We need the upper housing of a steering servo. It closes the gear chamber, steadies the shafts and carries the servo in the car. Base z = 0, mid-length x = 0, axes on y = 0.

- Case below: rim at z = 15.7, 36 × 15.2 mm; its deck rises to 17.8, inset 0.85, with its corners cut away to 1.75 from the screws' axes.
- Wheels (x, diameter, top): -10.15, 12.75, 20.25; -2.5, 12.25, 26.1; 5.9, 13, 23.45.
- Pins, 1.2 mm, at x = -2.5 and -10.15, end at 26.8. The gear on the first is dished 8.7 wide down to 24.7; the other's gear ends at 25.9.
- Output journal: 6 mm, from 26.5 up and out.
- Lug on the output wheel: ±18° about +x, radius 4.1 to 5.25, top 25.45; stop it at ±98°.
- Chassis plate at 18.6: grommets for 4.5 mm holes on 42.6 × 7.4, entering endways through 2.9.
- Screws, 1.6 mm, at (±16.1, ±5.7), end at 20.6.
- Horn sweeps above 28.3.

Stall loads the journal with 45 N. 300,000 yearly.

The cover holds a bearing and two pin ends in line with the case below, so I choose PBT-GF30, which is stiff and takes up little water. It is injection moulded. The cavity forms the roof, and one core forms the whole inside and the undersides of the tabs. The gate hides in a dimple on the roof.

Walls are 1.5 mm and the roof 1.0. The wheels are wider than that leaves room for, so the side walls are scalloped, down to about 0.7 beside the output wheel. A skirt slips over the deck and locates the cover.

The first pin's boss reaches down into the dished gear and bears on about 1.6 mm of pin. The second has room for only 0.5 mm. Its socket is a slot 0.12 longer than wide, along the line of centres, which takes up errors in the pins' spacing. Both sockets end 0.25 above the pins, so the screws never press the roof onto them. Two ribs, 1.4 mm thick, stop the lug. Tabs are 1.9 mm thick.

The part in CadQuery (millimetres):

```python
"""Top cover."""

import math
import cadquery as cq

CASE_L, CASE_W, CORNER_R, EDGE_R, BLEND_R = 36, 15.2, 1.2, 0.3, 0.15
UPPER_SEAM = 15.7
SHOULDER_Z, LEDGE_Z, TOP_Z = 24.4, 27.3, 27.6
LEDGE_X, LEDGE_STEP = (-9.8, 9.4), 0.7
COVER_LEAN = 0.3  # draft of the top cover's walls, from the seam to the ledge
CROWN_W, CROWN_X, CROWN_FOOT_X, CROWN_FOOT_Z, CROWN_LEAN = 12.7, (-14.4, 13.4), (-16.7, 16), 24, 0.1
PANEL_X, RIM_W, RIM_H = (-11.8, -3.3), 0.6, 0.45
GATE_X, DIMPLE_D, DIMPLE_DEPTH, GATE_D = -6.4, 2.8, 0.25, 0.9
BOSS_D, BOSS_H = 12, 0.4
TAB_L, TAB_W, TAB_Z, TAB_T, TAB_R = 48.7, 14.5, 18.6, 1.9, 0.9
MOUNT_PITCH, MOUNT_D, THROAT_W = (42.6, 7.4), 4.5, 2.9
COVER_WALL = 1.5
ROOF = 1
THIN_WALL = 0.8
DECK_Z = 17.8
LEAD_IN = 0.3
PLAY = 0.05
DRAFT = 1
LEAST_DRAFT = 0.6
SCREW_PITCH = 0.5
SCREW_GRID, CLEAR_D, PILOT_D, PILOT_TOP = (32.2, 11.4), 1.9, 1.45, 23
POST_R = 1.7
CENTRES = (7.25, 7.65, 7.65, 8.4)  # stage by stage
WHEEL_D = (12.15, 12.75, 12.25, 13)  # diameters over the tips
FACES = (0.8, 1.1, 2.1, 2.85)  # width in mesh, stage by stage
WHEEL_GAP, END_FLOAT, DECK_GAP = 0.35, 0.15, 0.2  # thrust faces bear before wheels that overlap can touch
TIP_ROOM = 0.2
GEAR_RIM = 0.9
PIN_D = 1.2
PIN_PLAY = 0.02
PIN_SLOT = 0.12
CENTRE_BOSS_D, SECOND_BOSS_D, SOCKET_TOP = 3.4, 2.7, 27.05
OUTPUT_X = 5.9
JOURNAL_D = 6
JOURNAL_PLAY = 0.12
COLLAR_D = 7.8
STOP_ANGLE = 98
LUG_ANGLE = 36
STOP_T = 1.4


def lean(height, angle=LEAST_DRAFT):
    return height * math.tan(math.radians(angle))


FIRST_Z = DECK_Z + DECK_GAP
SECOND_Z = FIRST_Z + FACES[0] + WHEEL_GAP
FOURTH_Z = SECOND_Z + FACES[1] + WHEEL_GAP
THIRD_Z = FOURTH_Z + FACES[3] + WHEEL_GAP
WHEEL_2_TOP = SECOND_Z + FACES[1]
WHEEL_3_TOP = THIRD_Z + FACES[2] + TIP_ROOM
OUTPUT_WHEEL_TOP = FOURTH_Z + FACES[3]
WEB_3_TOP = THIRD_Z + GEAR_RIM
CENTRE_BOSS_Z = WEB_3_TOP + END_FLOAT - 2 * PLAY
SECOND_BOSS_Z = THIRD_Z + FACES[2] + END_FLOAT - PLAY
COLLAR_Z = OUTPUT_WHEEL_TOP + END_FLOAT - PLAY
CENTRE_PIN_X = OUTPUT_X - CENTRES[3]
SECOND_PIN_X = CENTRE_PIN_X - CENTRES[1]
CEILING = TOP_Z - ROOF
NECK_TOP = WHEEL_3_TOP + WHEEL_GAP
BORE_TOP = TOP_Z + BOSS_H - BLEND_R


def level(z, x=0):
    return cq.Workplane("XY", origin=(x, 0, z))


def loft(*sections, ruled=False):
    """A body through sections, each given as (z, sketch)."""
    placed = [sketch.moved(cq.Location((0, 0, z))) for z, sketch in sections]
    return cq.Workplane("XY").placeSketch(*placed).loft(ruled=ruled)


def rounded(length, width, radius):
    return cq.Sketch().rect(length, width).vertices().fillet(radius).reset()


def plan(inset, post_r):
    """The case's outline drawn in by inset, less the four corners round the screws."""
    x, y = CASE_L / 2 - inset, CASE_W / 2 - inset
    a, b = SCREW_GRID[0] / 2 - post_r, SCREW_GRID[1] / 2 - post_r
    return (
        cq.Sketch()
        .polygon([(x, -b), (x, b), (a, b), (a, y), (-a, y), (-a, b), (-x, b),
                  (-x, -b), (-a, -b), (-a, -y), (a, -y), (a, -b), (x, -b)])
        .vertices("not(<X or >X or <Y or >Y)")
        .fillet(post_r)
        .reset()
        .vertices("<X or >X or <Y or >Y")
        .fillet(BLEND_R)
        .reset()
    )


def turned(corners, x=0, y=0):
    """A round body about the upright through (x, y), from its corners (radius, z)."""
    return (
        cq.Workplane("XZ")
        .polyline(corners)
        .close()
        .revolve(360, (0, 0, 0), (0, 1, 0))
        .translate((x, y, 0))
    )


def screw_places():
    return [(sx * SCREW_GRID[0] / 2, sy * SCREW_GRID[1] / 2) for sx in (-1, 1) for sy in (-1, 1)]


def roof_cuts(drop):
    """What the two slopes take off the top cover."""
    end, sky = CASE_L / 2, TOP_Z + 1
    step_x = LEDGE_X[0] + drop
    return (
        cq.Workplane("XZ")
        .polyline([(-end, SHOULDER_Z - drop), (step_x - PLAY, LEDGE_Z - LEDGE_STEP - 0.65 * drop),
                   (step_x, LEDGE_Z - drop), (step_x, sky), (-end, sky)])
        .close()
        .polyline([(end, SHOULDER_Z - drop), (end, sky), (LEDGE_X[1], sky), (LEDGE_X[1], LEDGE_Z - drop)])
        .close()
        .extrude(CASE_W, both=True)
    )


def crown(inset):
    """The raised middle of the roof, or the room under it."""
    sections = []
    for z, (x0, x1), width in ((CROWN_FOOT_Z, CROWN_FOOT_X, CROWN_W + 2 * CROWN_LEAN), (TOP_Z, CROWN_X, CROWN_W)):
        outline = cq.Sketch().push([((x0 + x1) / 2, 0)]).rect(x1 - x0 - 2 * inset, width - 2.6 * inset).reset()
        sections.append((z - inset, outline))
    return loft(*sections)


def gear_room():
    """The inside of the top cover, with its screw posts standing in the corners."""
    room = loft(
        (UPPER_SEAM, plan(COVER_WALL, POST_R)),
        (LEDGE_Z - ROOF, plan(COVER_WALL + 0.8 * COVER_LEAN, POST_R + 0.1)),
    ).cut(roof_cuts(ROOF + 0.2))
    under_crown = crown(ROOF).intersect(loft(
        (CROWN_FOOT_Z - ROOF, plan(COVER_WALL, POST_R + 0.2)),
        (TOP_Z, plan(COVER_WALL, POST_R + 0.3)),
    ))
    room = room.union(under_crown)
    # The walls are scalloped for the wheels
    for wheel_d, wheel_top, x in (
        (WHEEL_D[1], WHEEL_2_TOP, SECOND_PIN_X),
        (WHEEL_D[2], WHEEL_3_TOP, CENTRE_PIN_X),
        (WHEEL_D[3], OUTPUT_WHEEL_TOP, OUTPUT_X),
    ):
        radius, top = wheel_d / 2 + TIP_ROOM, wheel_top + WHEEL_GAP
        room = room.union(turned([(0, DECK_Z), (radius + lean(top - DECK_Z), DECK_Z), (radius, top), (0, top)], x))
    # Rebate for the deck
    rebate = loft(
        (UPPER_SEAM, plan(THIN_WALL, POST_R - 0.05)),
        (DECK_Z, plan(THIN_WALL + lean(DECK_Z - UPPER_SEAM, DRAFT), POST_R - 0.02)),
    )
    return room.union(rebate)


# Walls; the ends stand upright under the tabs, where the core forms them
tab_lean = COVER_LEAN * (TAB_Z - UPPER_SEAM) / (LEDGE_Z - UPPER_SEAM)
cover = loft(
    (UPPER_SEAM, rounded(CASE_L, CASE_W, CORNER_R)),
    (TAB_Z, rounded(CASE_L, CASE_W - 2 * tab_lean, CORNER_R)),
    (LEDGE_Z, rounded(CASE_L - 2 * COVER_LEAN, CASE_W - 2 * COVER_LEAN, CORNER_R)),
    ruled=True,
).cut(roof_cuts(0))
cover = (
    cover.edges()
    .filter(lambda e: e.BoundingBox().zmin > SHOULDER_Z - EDGE_R)
    .filter(lambda e: abs(e.Center().y) > CROWN_W / 2 or abs(e.Center().x) > CASE_L / 2 - CORNER_R)
    .fillet(EDGE_R)
)
raised = (
    crown(0)
    .edges()
    .filter(lambda e: e.Center().z > CROWN_FOOT_Z + EDGE_R and abs(e.Center().x) > CROWN_X[1] - EDGE_R)
    .fillet(BLEND_R)
)
cover = cover.union(raised)

# Panel with its rim and gate dimple, and the boss round the shaft
panel_l, panel_x = PANEL_X[1] - PANEL_X[0], sum(PANEL_X) / 2
rim = (
    level(TOP_Z, panel_x)
    .rect(panel_l, CROWN_W)
    .extrude(RIM_H)
    .cut(level(TOP_Z, panel_x).placeSketch(rounded(panel_l - 2 * RIM_W, CROWN_W - 2 * RIM_W, RIM_W / 2)).extrude(RIM_H))
)
dimple_r, dimple_z = DIMPLE_D / 2, TOP_Z - DIMPLE_DEPTH
dimple = (
    turned([(GATE_D / 2, TOP_Z), (GATE_D / 2 + BLEND_R, dimple_z), (dimple_r - DIMPLE_DEPTH, dimple_z), (dimple_r, TOP_Z)], GATE_X)
    .edges(cq.selectors.RadiusNthSelector(2))
    .fillet(EDGE_R)
)
boss = level(TOP_Z, OUTPUT_X).circle(BOSS_D / 2).extrude(BOSS_H, taper=10)
cover = (
    cover.union(rim)
    .cut(dimple)
    .union(boss)
    .edges()
    .filter(lambda e: e.BoundingBox().zmin > TOP_Z + BOSS_H - PLAY)
    .fillet(BLEND_R)
)

# Tabs with four open slots for the chassis screws
slot_x, slot_y = MOUNT_PITCH[0] / 2, (MOUNT_PITCH[1] + MOUNT_D) / 2
throat_corners = (
    cq.selectors.BoxSelector((-TAB_L, -slot_y, -1), (TAB_L, slot_y, 1))
    - cq.selectors.BoxSelector((-slot_x, -slot_y, -1), (slot_x, slot_y, 1))
)
tab_outline = (
    rounded(TAB_L, TAB_W, TAB_R)
    .rarray(*MOUNT_PITCH, 2, 2)
    .circle(MOUNT_D / 2, mode="s")
    .reset()
    .rarray(TAB_L, MOUNT_PITCH[1], 2, 2)
    .rect(TAB_L - MOUNT_PITCH[0], THROAT_W, mode="s")
    .reset()
    .vertices(throat_corners)
    .fillet(EDGE_R)
    .reset()
)
tabs = level(TAB_Z).placeSketch(tab_outline).extrude(TAB_T).faces(">Z").edges().fillet(BLEND_R)
cover = cover.union(tabs).cut(gear_room())

# Thrust collar and stops hang from the ceiling, clear of gear 3
stops = (
    cq.Workplane("XY")
    .box(CASE_W / 2 + EDGE_R, STOP_T, CEILING - COLLAR_Z - TIP_ROOM, centered=False)
    .rotate((0, 0, 0), (0, 0, 1), STOP_ANGLE + LUG_ANGLE / 2)
    .translate((OUTPUT_X, 0, COLLAR_Z + TIP_ROOM))
    .mirror("XZ", union=True)
)
collar = level(COLLAR_Z, OUTPUT_X).circle(COLLAR_D / 2).extrude(CEILING - COLLAR_Z)
gear_3 = level(COLLAR_Z, CENTRE_PIN_X).circle(WHEEL_D[2] / 2 + TIP_ROOM).extrude(NECK_TOP - COLLAR_Z)
cover = cover.union(stops).union(collar).cut(gear_3)

# Pin bosses; that of the centre pin reaches down into gear 3, and the other's socket is a short slot along the line of centres
for x, boss_d, z in ((CENTRE_PIN_X, CENTRE_BOSS_D, CENTRE_BOSS_Z), (SECOND_PIN_X, SECOND_BOSS_D, SECOND_BOSS_Z)):
    cover = cover.union(level(z, x).circle(boss_d / 2).extrude(CEILING - z))
pin_r = (PIN_D + PIN_PLAY) / 2
centre_socket = turned(
    [(0, CENTRE_BOSS_Z), (pin_r + LEAD_IN, CENTRE_BOSS_Z), (pin_r, CENTRE_BOSS_Z + LEAD_IN), (pin_r, SOCKET_TOP), (0, SOCKET_TOP)],
    CENTRE_PIN_X,
)
slot_d = PIN_D + PIN_PLAY
second_socket = (
    level(SECOND_BOSS_Z, SECOND_PIN_X)
    .slot2D(PIN_SLOT + slot_d + LEAD_IN, slot_d + LEAD_IN)
    .workplane(offset=LEAD_IN / 2)
    .slot2D(PIN_SLOT + slot_d, slot_d)
    .workplane(offset=SOCKET_TOP - SECOND_BOSS_Z - LEAD_IN / 2)
    .slot2D(PIN_SLOT + slot_d, slot_d)
    .loft(ruled=True)
)
bore_r, top = (JOURNAL_D + JOURNAL_PLAY) / 2, TOP_Z + BOSS_H
bore = turned(
    [(0, COLLAR_Z), (bore_r + LEAD_IN, COLLAR_Z), (bore_r + PLAY, COLLAR_Z + LEAD_IN), (bore_r, NECK_TOP),
     (bore_r, BORE_TOP), (bore_r + BLEND_R, top), (0, top)],
    OUTPUT_X,
)
cover = cover.cut(centre_socket).cut(second_socket).cut(bore)

# Pilot holes for the case screws
for x, y in screw_places():
    cover = cover.cut(turned(
        [(0, UPPER_SEAM), (CLEAR_D / 2, UPPER_SEAM), (PILOT_D / 2, UPPER_SEAM + SCREW_PITCH),
         (PILOT_D / 2 - lean(PILOT_TOP - UPPER_SEAM), PILOT_TOP), (0, PILOT_TOP)],
        x, y,
    ))

result = cover
```
